The dust box of our robot vacuum needs a top. Users lift the box out by it, then open it to empty it, every day or two. 200,000 a year.

Datum: box centre, z 0 at the box's rim, y rearward. The box is clear polystyrene, 172 x 105.5, corners R14, wall 1.4. Each short end has a ledge 12 wide and 1.2 proud, underside at z −12.8. The robot's lid lies 1.4 above the rim.

The well around the box has side recesses, 179 x 49 at the top, whose lower edges at x ±89.3, z −11.8 can be hooked under. Foam seals push the box up with up to 4 N; it should stay down, yet come out at about 15 N. Box and dirt weigh up to 2 N.

Inside, a filter frame, 74 x 44, lies at y 26.75, top at z −9.4, and must be kept down. Its pull tabs, at x 35, y 34 to 45 and at x −35, y 9 to 20, reach up to z −1.8. The box's intake chimney, 63 x 13 at y −41.25, reaches up to z −10.8. The cover must not close the wrong way round.

The springs belong on this part, because polystyrene would crack. ABS bends and moulds well.

The top is a 1.4 mm plate, flush under the lid. A tapered lip, 2.8 mm deep with 0.3 mm of play, finds the box's rim. Two square-backed latches hook under the ledges, so the box can't drop off when it is lifted.

Ears at both ends carry four legs, 4.4 mm wide, that click under the well's edge. Their barbs slope at 60° to the pull: they hold against the foam and, on a stiff plate, should let go near 15 N, to be tested. Bending 0.7 mm over 11.6 mm strains the 1.3 mm leg by about 1 %.

As drawn, the plate is too limp for that. A pull of 8 N at its middle puts 4 N on each end, 62 mm from the finger pocket. With 58 mm⁴ for plate and lip, and 2200 MPa for ABS, the ends tilt by 4 × 62² / (2 × 2200 × 58) = 0.06 rad, which draws the barbs in by 0.7 mm: the box comes out below 8 N, not near 15 N. Before the cover is made, two ribs, 1 mm thick and 10 mm deep, must be added under the plate from each pocket to the lip; they make it about ten times as stiff.

Two finger pockets, 11 mm deep, leave a bridge to pinch. Two ribs keep the filter frame down. Two longer ones stand opposite; with the cover reversed they land on the frame 4.4 mm too early, and it can't latch.

Windows above the latches let the mould form their barbs without slides.

The model, in CadQuery:

```python
"""Box cover, drawn where it sits in the robot: z is from the floor, with the box's rim at 53.8, and the box's centre is at y 13.25."""

import math
import cadquery as cq

DRAFT, SLIM = 1, 0.6  # usual and least draft
WALL, THIN = 1.8, 1.4  # walls of the large and of the small mouldings
TOP = 57
DECK = TOP - WALL
FAN_Y = 40
BOX_W, BOX_FRONT, BOX_BACK, BOX_R = 172, -39.5, 66, 14
BOX_TOP = DECK - THIN
BOX_Y = (BOX_FRONT + BOX_BACK) / 2
BOX_WELL_Z = 42
LATCH_W, LATCH_Z, LATCH_PAD, LATCH_WINDOW = 12, 41, 1.2, BOX_W / 2 - 0.4
COVER_X = 88.9
COVER_EAR_L = 48
CLICK_W = 4.4
CLICK_Y = 17
COVER_PLAY, POCKET_Z, KEY_Z = 0.3, 42.7, 40
FILTER_Z = 43
FRAME_PEG_X = 35


def lean(height, angle=DRAFT):
    return abs(height) * math.tan(math.radians(angle))


def section(*points):
    """A section in (x, z) to extrude."""
    return cq.Workplane("XZ").polyline(points).close()


def oblong(x0, x1, y0, y1, r=0):
    plan = cq.Workplane("XY", origin=((x0 + x1) / 2, (y0 + y1) / 2, 0))
    if r:
        return plan.placeSketch(cq.Sketch().rect(x1 - x0, y1 - y0).vertices().fillet(r).reset())
    return plan.rect(x1 - x0, y1 - y0)


def slab(plan, root, tip, angle=DRAFT):
    """A drafted extrusion: the plan lies at the height root, and narrows toward tip."""
    solid = plan.extrude(abs(tip - root), taper=angle)
    if tip < root:
        solid = solid.mirror("XY")
    return solid.translate((0, 0, root))


def box_plan(grow):
    return oblong(-BOX_W / 2 - grow, BOX_W / 2 + grow, BOX_FRONT - grow, BOX_BACK + grow, BOX_R + grow)


def ear_plan(grow):
    return oblong(-COVER_X - grow, COVER_X + grow, BOX_Y - COVER_EAR_L / 2 - grow, BOX_Y + COVER_EAR_L / 2 + grow, 1 + grow)


def latch_window():
    return oblong(LATCH_WINDOW, BOX_W / 2 + LATCH_PAD + 0.3, -LATCH_W / 2, LATCH_W / 2)


def click_blank():
    return slab(oblong(COVER_X - 3, COVER_X + 3, -CLICK_W / 2, CLICK_W / 2), DECK, BOX_WELL_Z - 4, SLIM)


def click_leg():
    """A springy leg. Its barb's back stands at 60 degrees to the pull: the four hold the box on its seals' 4 N, and on a stiff plate should let go at about 15 N."""
    x, z = COVER_X, BOX_WELL_Z + 0.18
    return (
        section((x - 1.3, BOX_TOP), (x, BOX_TOP), (x + 0.15, z), (x + 1.05, z - lean(0.9, 30)), (x + 1.05, z - 0.85), (x - 0.05, z - 2.9), (x - 1.1, z - 2.9))
        .extrude(CLICK_W, both=True)
        .intersect(click_blank())
    )


x = BOX_W / 2 + LATCH_PAD + 0.3
cover = (
    slab(box_plan(-THIN - COVER_PLAY), BOX_TOP, BOX_TOP - 2.8, angle=8)  # tapered lip; the seals press the box's rim flat on the cover
    .cut(slab(box_plan(-THIN - COVER_PLAY - THIN), BOX_TOP - 2.8, BOX_TOP))
    .union(slab(box_plan(0), BOX_TOP, DECK))
    .union(slab(ear_plan(0), BOX_TOP, DECK))
)

back = LATCH_Z - 0.1
latch = section(
    (x, BOX_TOP), (x - 0.15, back), (x - 1.25, back), (x - 1.25, back - 0.4), (x - 0.1, back - 2.2), (x + 0.9, back - 2.2), (x + 1.2, BOX_TOP)
).extrude(LATCH_W / 2 - 0.5, both=True)
window = latch_window().extrude(DECK - BOX_TOP).translate((0, 0, BOX_TOP))
click = click_leg()
for turn in (0, 180):
    def place(part):
        return part.rotate((0, 0, 0), (0, 0, 1), turn).translate((0, BOX_Y, 0))

    cover = cover.cut(place(window)).union(place(latch))
    for y in (-CLICK_Y, CLICK_Y):
        cover = cover.union(place(click.translate((0, y, 0))))

# finger pockets
pocket = slab(oblong(-11, 11, -10, 10, 6), BOX_TOP, POCKET_Z)
hollow = slab(oblong(-9.7, 9.7, -8.7, 8.7, 4.7), DECK, POCKET_Z + THIN)
for px in (-15, 15):
    cover = cover.union(pocket.translate((px, 0, 0))).cut(hollow.translate((px, 0, 0)))

# two ribs hold the filter down; two longer ones land on its frame if the cover is turned round, so that it can't latch
for y, tip in ((FAN_Y, FILTER_Z + THIN), (2 * BOX_Y - FAN_Y, KEY_Z)):
    rib = slab(oblong(-0.8, 0.8, -5, 5), BOX_TOP, tip, angle=SLIM)
    for px in (-FRAME_PEG_X, FRAME_PEG_X):
        cover = cover.union(rib.translate((px, y, 0)))

result = cover
```
